Design the tip of a toy octopus's arm, where the pull that curls the arm is anchored. From the last hinge line, the pulling strap ends in a ball of 4 mm diameter whose centre lies 17.3 mm out and 3.15 mm up; just before the ball the strap thickens to a nylon stem of 3.6 × 2.1 mm, and the strap's 3.2 × 1.4 mm hook end is threaded in from this side. The ball stays visible, pulls with 2 N in use, 12 N if the arm is held and about 35 N if a curled arm is forced straight, and must not slip inward or outward, as the strap also pushes the arm open. At the hinge the neighbouring link is 8 mm wide and 7.7 mm high, 6.7 mm of it above the hinge line, and the joint turns 16° in use and 50° by hand; we need 480,000 a year.

The ball needs a seat, and the stem needs a grip that holds both ways. A hard TPE gives both without a further piece, and it also makes the hinge, so the tip is moulded in one with the arm.

The tip ends 15.5 mm from the hinge. Its tunnel narrows there to 3.4 × 1.9 mm, 0.2 mm under the stem each way, so the elastomer squeezes the stem, yet the hook passes. The 4 mm ball is too big to follow. At 35 N it sinks into the mouth until at most some 6 mm² carry it, about 6 MPa; a pull test must confirm that it holds.

The hinge web is 0.7 mm thick and 4.4 mm long, which at 50° strains 0.7 × 0.873 / 8.8 = 6.9 %. The end is bevelled above and below and nicked at the flanks, so the arm closes in a blunt point behind the ball. Two suckers about 4 mm across continue the row underneath.

The part in build123d (millimetres):

```python
"""Arm link 6. x runs outward from the arm's first hinge line, so this link's own hinge line lies at x = 113, z = 0."""

import functools
import math
from itertools import accumulate
from build123d import *

DRAFT = 1.0
SOFT_PRESS = 0.2
ROOT_R = 52.7
PITCH = [26, 24.5, 22, 20.5, 20, 15.5]
STATION = [0, *accumulate(PITCH)]
WIDTH = [14, 12, 10.8, 9.8, 8.9, 8, 7.2]
HEIGHT = [12, 10.5, 9.2, 8.3, 7.4, 6.7, 6.1]
BELLY = 1  # below the hinge line
NOTCH = [11.8, 9.4, 8.2, 7.1, 5.9, 5.2]  # half its length on the arm's back
WEB_T, WEB_L, WEB_R = [1.2, 0.9, 0.75, 0.7, 0.7, 0.7], 4.4, 1  # living hinges: 5 to 7% of strain in the stroke, 10% at the end of the range
NICK, NICK_ANGLE = 0.78, 28  # width at a hinge, as a share of the arm's, and how it widens again
SUCKER_AT = (0.29, 0.71)
SUCKER_SHARE = 0.54
SUCKER_H = 0.5
SEAM_X, SEAM_W = STATION[1] + 10.3, 0.5  # where the arm's two mouldings meet, in link 2
SEAM_PLUG_L, SEAM_PLUG_WALL = 4, 1.2  # the inner moulding's spigot
OUTER_TUNNEL = [(SEAM_X + SEAM_PLUG_L, 5, 1.4, 5.3), (STATION[-1], 3.4, 2.2, 4.1)]
TUNNEL_CORNER = 0.6
ROOT_W, ROOT_H, SHOULDER_R = 15, 12.7, 29.8
UP = (Align.CENTER, Align.CENTER, Align.MIN)
CUT = Mode.SUBTRACT


def slope(angle):
    return math.tan(math.radians(angle))


def slab(x0, x1, y0, y1, z0, z1, r=0, draft=DRAFT):
    """A block, rib or pocket with corners of radius r: that size at z0, narrowing toward z1."""
    with BuildPart() as p:
        with BuildSketch():
            Rectangle(x1 - x0, y1 - y0)
        extrude(amount=abs(z1 - z0), taper=draft)
        if r:
            fillet([e for e in p.edges() if abs(e.tangent_at().Z) > 0.9], min(r, min(x1 - x0, y1 - y0) / 2 - abs(z1 - z0) * slope(draft) - 0.05))
    return p.part.moved(Location(((x0 + x1) / 2, (y0 + y1) / 2, z0), (0 if z1 > z0 else 180, 0, 0)))


def sideways(points, half, draft=DRAFT):
    """An (x, z) outline drawn out to both sides, with draft from the middle."""
    with BuildPart() as p:
        with BuildSketch():
            Polygon(*points, align=None)
        extrude(amount=half, dir=(0, 0, 1), taper=draft)
        mirror(about=Plane.XY)
    return p.part.moved(Rot(90, 0, 0))


def between(x, xs, sizes):
    """The size at x, on straight lines through the sizes at xs."""
    n = max([0] + [n for n in range(len(xs) - 1) if xs[n] <= x])
    return sizes[n] + (sizes[n + 1] - sizes[n]) * (x - xs[n]) / (xs[n + 1] - xs[n])


def arm_section(x, less=0.0):
    """The arm's rounded six-sided section at x."""
    xs = [SHOULDER_R - ROOT_R, *STATION]
    w, h, belly = between(x, xs, [ROOT_W, *WIDTH]) - 2 * less, between(x, xs, [ROOT_H, *HEIGHT]) - less, BELLY - less
    side = [(0.42 * w, 0.2 - belly), (0.515 * w, 0.3 * h), (0.3 * w, 0.97 * h)]
    with BuildSketch() as s:
        Polygon((0, -belly), *side, (0, h), *[(-y, z) for y, z in side[::-1]], align=None)
        for (y, z), r in zip(side, (0.11 * w, 0.3 * w, 0.2 * w)):
            fillet([v for v in s.vertices() if abs(abs(v.X) - y) + abs(v.Y - z) < 1e-4], r)
    return Plane.YZ.offset(x) * s.face()


def arm_skin(x0, x1, less=0.0):
    with BuildPart() as p:
        loft([arm_section(x, less) for x in (x0, *[x for x in STATION[:-1] if x0 < x < x1], x1)], ruled=True)
    return p.part


def tunnel_size(rows, x):
    """Width, floor and roof at x."""
    xs, *columns = zip(*rows)
    return [between(x, xs, column) for column in columns]


def tunnel_section(x, w, floor, roof, more=0.0):
    with BuildSketch() as s:
        with Locations((0, (floor + roof) / 2)):
            RectangleRounded(w + 2 * more, roof - floor + 2 * more, TUNNEL_CORNER + more)
    return Plane.YZ.offset(x) * s.face()


def outer_tunnel(x0, x1):
    with BuildPart() as p:
        loft([tunnel_section(x, *tunnel_size(OUTER_TUNNEL, x)) for x in (x0, x1)])
    return p.part


def seam_plug(length, less=0.0):
    """The spigot at the seam, or set in by the weld's interference, its socket."""
    size = tunnel_size(OUTER_TUNNEL, SEAM_X)
    with BuildPart() as p:
        loft([tunnel_section(SEAM_X + x, *size, SEAM_PLUG_WALL - less - x * slope(DRAFT) - lead) for x, lead in ((-0.3, 0), (length - 0.4, 0), (length, 0.4))], ruled=True)
    return p.part


def hollow(x, floor, half, rim):
    """A notch across the arm at x, from a web's face at height floor out to half its length at height rim. It opens toward both flanks for draft."""
    outlines = []
    for y in (-ROOT_W, 0, ROOT_W):
        foot, run, rise = WEB_L / 2 + 0.3 + abs(y) * slope(2 * DRAFT), 1.5 * (half - WEB_L / 2 - 0.3), 1.5 * (rim - floor)
        with BuildSketch() as s:
            Polygon((-foot, floor), (foot, floor), (foot + run, floor + rise), (-foot - run, floor + rise), align=None)
            fillet([v for v in s.vertices() if abs(v.Y - floor) < 1e-4], WEB_R)
        outlines.append(Plane((x, y, 0), x_dir=(1, 0, 0), z_dir=(0, -1, 0)) * s.face())
    with BuildPart() as p:
        loft(outlines, ruled=True)
    return p.part


def nicks(x, w):
    """The two round-bottomed nicks in the flanks at x."""
    depth = (1 - NICK) * w
    with BuildPart() as p:
        with BuildSketch():
            waist = NICK * w / 2 - 0.2
            Polygon((x, waist), (x + depth / slope(NICK_ANGLE), waist + depth), (x - depth / slope(NICK_ANGLE), waist + depth), align=None)
            fillet(vertices().sort_by(Axis.Y)[0], 1.5)
            mirror(about=Plane.XZ)
        extrude(amount=ROOT_H + 2, both=True)
    return p.part


def hinge_cuts(j):
    """What leaves the web of joint j: the notch in the back, a shallow trough in the belly, and the nicks."""
    return [hollow(STATION[j], WEB_T[j] / 2, NOTCH[j], HEIGHT[j]), hollow(STATION[j], -WEB_T[j] / 2, WEB_L / 2 + 1.2, -BELLY), nicks(STATION[j], WIDTH[j])]


def seam_groove():
    return slab(SEAM_X - SEAM_W / 2, SEAM_X + SEAM_W / 2, -ROOT_W, ROOT_W, -3, ROOT_H, draft=0) - arm_skin(SEAM_X - 1, SEAM_X + 1, SEAM_W / 2)


def sucker(x):
    d = SUCKER_SHARE * between(max(x, 0), STATION, WIDTH)
    with BuildPart() as p:
        with Locations((x, 0, -BELLY - SUCKER_H)):
            Cylinder(d / 2, 2 * SUCKER_H, align=UP)
        fillet(p.edges().sort_by(Axis.Z)[0], 0.9 * SUCKER_H)
    return p.part


SUCKERS = [x + share * length for x, length in zip(STATION, PITCH) for share in SUCKER_AT]


@functools.cache
def outer_moulding():
    tip, high = STATION[-1], HEIGHT[-1]
    with BuildPart() as p:
        add(arm_skin(SEAM_X, tip + 1))
        add(sideways([(SEAM_X - 1, -3), (tip - 2.7, -3), (tip, 0.6 - BELLY), (tip, high - 0.6), (tip - ROOT_H + high, ROOT_H), (SEAM_X - 1, ROOT_H)], ROOT_W), mode=Mode.INTERSECT)
        add(nicks(tip + 0.6, WIDTH[-1]), mode=CUT)
        for j in range(2, len(PITCH)):
            add(hinge_cuts(j), mode=CUT)
        add([sucker(x) for x in SUCKERS if x > SEAM_X])
        add([seam_groove(), seam_plug(SEAM_PLUG_L + 0.2, SOFT_PRESS / 2)], mode=CUT)
        add(outer_tunnel(SEAM_X, tip + 1), mode=CUT)
    return p.part


moulding = outer_moulding()
x0 = STATION[5]
x1 = None

with BuildPart() as p:
    add(moulding)
    for x, keep in ((x0, Keep.TOP), (x1, Keep.BOTTOM)):
        if x is not None:
            split(bisect_by=Plane.YZ.offset(x), keep=keep)

result = p.part
```
